Two runner blocks on one rail sit under a carriage plate, where a grease gun can't reach them. Bring their supply to the plate's edge, with a separate nipple for each.

Zero is on the plate's underside, at its long edge, midway between the runner blocks; x runs along the edge and y inward. The runner blocks' ports face each other at x ±63.3, y 30, 6.5 mm below the plate. A short hose joins each, and its fitting screws into your part with an M6 × 0.75 thread, 7 mm long; leave 34 to 36 mm between the facing ports. The nipples have M6 threads 5.5 mm long and 7 mm hexagons. The plate's M8 screws come down at x ±22, y 14, reaching 14 mm. The rail's top passes 16 mm below the plate. Grease arrives at up to 10 bar. 600 a year.

Keeping the two feeds apart means each runner block surely gets its share, so the part is a small manifold with two separate galleries.

I mill it from 6061-T6 bar, 57 × 38 × 14 mm, and anodise it. The height gives the M8 screws 14 mm of thread and clears the rail by 2 mm. The length puts the hose ports at x ±28.5, which leaves 34.8 mm to the runner blocks' ports.

The nipples sit at x ±9.5 on the outer face, far enough apart for their hexagons. From each, a 4 mm drilling runs 32 mm inward. A 3 mm drilling from the end face runs 19 mm to meet it at y 30. Each drilling starts at a thread that a nipple or fitting closes, so no plugs are needed. All lie 6.5 mm below the top, level with the runner blocks' ports, and pass clear of the M8 holes. They are drilled in a jig.

The model, in CadQuery:

```python
"""Grease block. Each nipple feeds one runner block. Its top is z = 0, its outer face y = 0."""

import math
import cadquery as cq

PITCH = {3: 0.5, 4: 0.7, 5: 0.8, 6: 1.0, 8: 1.25, 10: 1.5, 12: 1.75}  # ISO 261, coarse
CORE = {3: 2.5, 4: 3.3, 5: 4.2, 6: 5.0, 8: 6.8, 10: 8.5, 12: 10.2}  # tap drills
DRILL_POINT = 118
RUN_OUT = 3  # pitches of drilled hole under a blind thread
RAIL_Y = 61
PORT_D = 6
PORT_PITCH = 0.75
PORT_DROP = 6.5
CARRIAGE_W = 182
GREASE_L, GREASE_W, GREASE_H = 57, 38, 14
GREASE_SCREW = (22, 77)
NIPPLE_X = 9.5
NIPPLE_THREAD = 8
GALLERY_D = 4
BOTH = (-1, 1)


def turned(*points):
    """The solid that an outline of (radius, z) sweeps about z."""
    return cq.Workplane("XZ").polyline(points).close().revolve(360, (0, 0, 0), (0, 1, 0)).val()


def point(d):
    return d / 2 / math.tan(math.radians(DRILL_POINT / 2))


def drilled(d, deep):
    return turned((0, 0), (d / 2, 0), (d / 2, -deep), (0, -deep - point(d)))


def tapped(m, deep, fine=None):
    core, floor = round(m - fine, 1) if fine else CORE[m], deep + RUN_OUT * (fine or PITCH[m])
    return turned((0, 0), (m / 2, 0), (m / 2, -deep), (core / 2, -deep), (core / 2, -floor), (0, -floor - point(core)))


def facing(at, normal):
    """A place on a face, with z out of the metal."""
    return cq.Location(cq.Plane(origin=at, xDir=(0, 0, 1), normal=normal))


def pair(x, y):
    return [(-x, y), (x, y)]


GREASE_RAIL_Y = CARRIAGE_W / 2 - RAIL_Y  # from the block's outer face to the middle of the rail
GREASE_HOLES_AT = pair(GREASE_SCREW[0], CARRIAGE_W / 2 - GREASE_SCREW[1])
GALLERY_ACROSS = GREASE_RAIL_Y + GALLERY_D / 2  # depths of the two drillings that meet
GALLERY_ALONG = GREASE_L / 2 - NIPPLE_X

block = (
    cq.Workplane("XY", origin=(0, 0, -GREASE_H))
    .box(GREASE_L, GREASE_W, GREASE_H, centered=(True, False, False))
    .faces(">Z")
    .workplane(origin=(0, 0, 0))
    .pushPoints(GREASE_HOLES_AT)
    .hole(8)
)
for side in BOTH:
    nipple = facing((side * NIPPLE_X, 0, -PORT_DROP), (0, -1, 0))
    block = block.cut(tapped(6, NIPPLE_THREAD).moved(nipple))
    block = block.cut(drilled(GALLERY_D, GALLERY_ACROSS).moved(nipple))
for side in BOTH:
    port = facing((side * GREASE_L / 2, GREASE_RAIL_Y, -PORT_DROP), (side, 0, 0))
    block = block.cut(tapped(PORT_D, NIPPLE_THREAD, PORT_PITCH).moved(port))
    block = block.cut(drilled(GALLERY_D - 1, GALLERY_ALONG).moved(port))

result = block
```
